- Presses the folded-back screens of two cables onto a bare zinc shelf, so that they are earthed; 120,000 a year.
- Datum: the shelf's surface at an M3 thread midway between the two cables.
- The cables run front to rear, 8.175 mm to each side of the thread, and are 6 to 8 mm thick over the screen.
- The bare screens lie 24 to 30 mm in front of the thread, under a cover whose rear wall stands 21 mm in front of it and leaves 10 mm above the shelf.
- The next pair's thread is 32.7 mm to the side.
- Each screen needs at least 3 N, whatever the cable's size. An installer who overtightens the screw must not crush a cable.
- Dry indoor use.

The force must not depend on the screw, so the clamp is a leaf spring. Its pad is screwed hard down on the shelf, and the cables themselves lift the far end. It is pressed from 0.5 mm 301 spring steel, which needs no plating.

The leaf reaches 27 mm forward to a double saddle. It tapers from 11 to 4.4 mm, which evens out the stress and lets it rise between the cables. A 0.8 mm slit from the saddle's front edge back to the pad parts it into two halves, so each cable lifts a spring of its own.

The arches have a 3.75 mm inside radius, to fit a 7.5 mm cable, and stand 4.3 mm high. Cables of 6 to 8 mm therefore lift them by 1.7 to 3.7 mm. As a beam of 4.4 mm effective width and 21.2 mm length, each half gives 185,000 x 4.4 x 0.5³ / (4 x 21.2³) = 2.7 N/mm, which is 0.37 mm/N. Its cable pulls some 6.2 mm to one side, and the twist adds 6.2² x 19.5 / (71,000 x 2.8 x 0.5³ / 3) = 0.09 mm/N. The arch's own bending adds about 0.02. That leaves 1 / 0.48 = 2.1 N/mm, or 3.6 to 7.8 N a cable.

The slit is there for unlike cables. In an uncut leaf, a 6 mm cable beside an 8 mm one would tilt the saddle by 2 mm in 16.35 mm, and to twist the leaf that far the thick one would have to take some 13 N more than the thin one. Such a leaf gives only 2.7 x 5.5 = 15 N in all, which would leave the thin one 1 N of its 3.

At full lift the root of each half sees 6 x 7.8 x 21.2 / (5.5 x 0.5²) = 720 MPa. Its neck, 1.8 mm wide, is twisted by 7.8 x 6.9 = 54 N mm. That is a shear of 54 / (0.276 x 1.8 x 0.5²) = 435 MPa, as hard on the steel as 750 MPa of tension. An 8 mm cable wedges in the narrower arch; if it did not give at all, it would lift the saddle by 4.1 mm, for 800 MPa at the root and 830 MPa at the neck. Fully hard 301 yields near 960 MPa. The bends at the saddle have a 2 mm radius, four times the thickness, because such hard strip cracks in tight ones.

CAD program (CadQuery, mm):

```python
"""Screen clamp. Screwed hard down on the shelf; cables of 6 to 8 each lift their half by 1.7 to 3.7, and it presses them with 3.6 to 7.8 N."""

from math import cos, radians, sin, tan
import cadquery as cq

PORT_PITCH = 16.35
M3_CLEAR = 3.4
CLAMP_T, CLAMP_BEND, CLAMP_W, ARCH_R, ARCH_H, ARCH_RISE = 0.5, 2, 6, 3.75, 4.3, 70
LEAF_L, LEAF_NECK, LEAF_W, PAD_L, LEAF_SLIT = 27, 4.4, 11, 9, 0.8
LEAF_HALF = [(LEAF_NECK / 2, CLAMP_W / 2 - LEAF_L), (LEAF_W / 2, -PAD_L / 2), (LEAF_W / 2, PAD_L / 2)]


def polar(centre, radius, angle):
    """Point at a radius and an angle in degrees about a centre."""
    return (centre[0] + radius * cos(radians(angle)), centre[1] + radius * sin(radians(angle)))


ARCH_CENTRE = (PORT_PITCH / 2, ARCH_H - ARCH_R)
ARCH_FOOT = polar(ARCH_CENTRE, ARCH_R + CLAMP_T / 2, 90 + ARCH_RISE)
CLAMP_KNEE = (ARCH_FOOT[0] - (ARCH_FOOT[1] - CLAMP_T / 2) / tan(radians(ARCH_RISE)), CLAMP_T / 2)
BEND_CENTRE = (
    CLAMP_KNEE[0] - (CLAMP_BEND + CLAMP_T / 2) * tan(radians(ARCH_RISE / 2)),
    CLAMP_T + CLAMP_BEND,
)

arch_in, arch_out = ARCH_R, ARCH_R + CLAMP_T
bend_in, bend_out = CLAMP_BEND, CLAMP_BEND + CLAMP_T

# Half of the saddle: flat, bend, riser and arch
saddle = (
    cq.Workplane("XZ", origin=(0, -LEAF_L, 0))
    .moveTo(0, 0)
    .lineTo(BEND_CENTRE[0], 0)
    .threePointArc(
        polar(BEND_CENTRE, bend_out, ARCH_RISE / 2 - 90),
        polar(BEND_CENTRE, bend_out, ARCH_RISE - 90),
    )
    .lineTo(*polar(ARCH_CENTRE, arch_in, 90 + ARCH_RISE))
    .threePointArc(polar(ARCH_CENTRE, arch_in, 90), polar(ARCH_CENTRE, arch_in, 90 - ARCH_RISE))
    .lineTo(*polar(ARCH_CENTRE, arch_out, 90 - ARCH_RISE))
    .threePointArc(polar(ARCH_CENTRE, arch_out, 90), polar(ARCH_CENTRE, arch_out, 90 + ARCH_RISE))
    .lineTo(*polar(BEND_CENTRE, bend_in, ARCH_RISE - 90))
    .threePointArc(
        polar(BEND_CENTRE, bend_in, ARCH_RISE / 2 - 90),
        (BEND_CENTRE[0], CLAMP_T),
    )
    .lineTo(0, CLAMP_T)
    .close()
    .extrude(CLAMP_W / 2, both=True)
)

leaf = (
    cq.Workplane("XY")
    .polyline([(0, CLAMP_W / 2 - LEAF_L), *LEAF_HALF, (0, PAD_L / 2)])
    .close()
    .extrude(CLAMP_T)
)

clamp = saddle.union(leaf).mirror("YZ", union=True)
screw_hole = cq.Workplane("XY").circle(M3_CLEAR / 2).extrude(CLAMP_T)

# Open at the front and ending at the pad, so that each cable lifts a spring of its own
slit = (
    cq.Workplane("XY")
    .center(0, -LEAF_L - CLAMP_W / 2)
    .slot2D(2 * LEAF_L + CLAMP_W - PAD_L, LEAF_SLIT, 90)
    .extrude(CLAMP_T)
)

result = clamp.cut(screw_hole).cut(slit)
```
